A sprung gas coupling floats on two posts on a bulkhead. This part is one post.

Datum: the bulkhead's face.

- An M4 x 45 screw runs through the part into a nut in the bulkhead and clamps it with up to 3 kN.
- The coupling's ear is 12 mm thick with a 10.5 mm hole. It must be free to move from the bulkhead to 6 mm away from it, and stop there.
- Sideways the ear needs at least 1 mm of play in every direction.
- A coil spring, 15 mm outside and 12.6 mm inside, presses the ear toward the bulkhead. Its far end must be held 35 mm from the datum.
- The spring must stay centred.
- 200 a year; dry, inside a housing.

Each demand is a diameter or a length on one axis, so this is a turned part, finished from bar in one chucking. Aluminium is strong enough: the smallest section is the chamfered end on the bulkhead, 27 mm², and 3 kN puts 111 MPa on it.

From the bulkhead outward:

- 8 mm diameter for 18 mm. That is the ear's 12 mm plus its 6 mm of travel, with 1.25 mm of play in the 10.5 mm hole.
- 12 mm diameter up to 35 mm. Its shoulder is wider than the ear's hole and stops it, and the barrel centres the spring with 0.3 mm of room.
- A 16 mm flange, 5 mm thick, which holds the 15 mm spring's end and takes the screw's head.

The bore is 4.5 mm throughout, and the part is 40 mm long. That leaves 5 mm of the screw for bulkhead and nut.

The part in FreeCAD (millimetres):

```python
"""Guide sleeve."""

import FreeCAD as App
import Part
from FreeCAD import Vector

CLEAR = {3: 3.4, 4: 4.5, 5: 5.5}  # clearance holes
MANIFOLD_EARS = (68, 12)
MANIFOLD_FLOAT = 3
SLEEVE = (8, 12, 16, 5)
SLEEVE_SPRING = (15, 1.2, 20)
SLEEVE_STOP = MANIFOLD_EARS[1] + 2 * MANIFOLD_FLOAT
SLEEVE_LENGTH = MANIFOLD_FLOAT + MANIFOLD_EARS[1] + SLEEVE_SPRING[2] + SLEEVE[3]

guide, stop, head, thick = SLEEVE
r, top = guide / 2, SLEEVE_LENGTH
points = [
    (CLEAR[4] / 2, 0),
    (r - 0.3, 0),
    (r, 0.3),
    (r, SLEEVE_STOP),
    (stop / 2, SLEEVE_STOP),
    (stop / 2, top - thick),
    (head / 2, top - thick),
    (head / 2, top),
    (CLEAR[4] / 2, top),
]
profile = Part.makePolygon([Vector(x, 0, z) for x, z in points + points[:1]])
sleeve = Part.Face(profile).revolve(Vector(0, 0, 0), Vector(0, 0, 1), 360)

result = sleeve
Part.show(result)
```
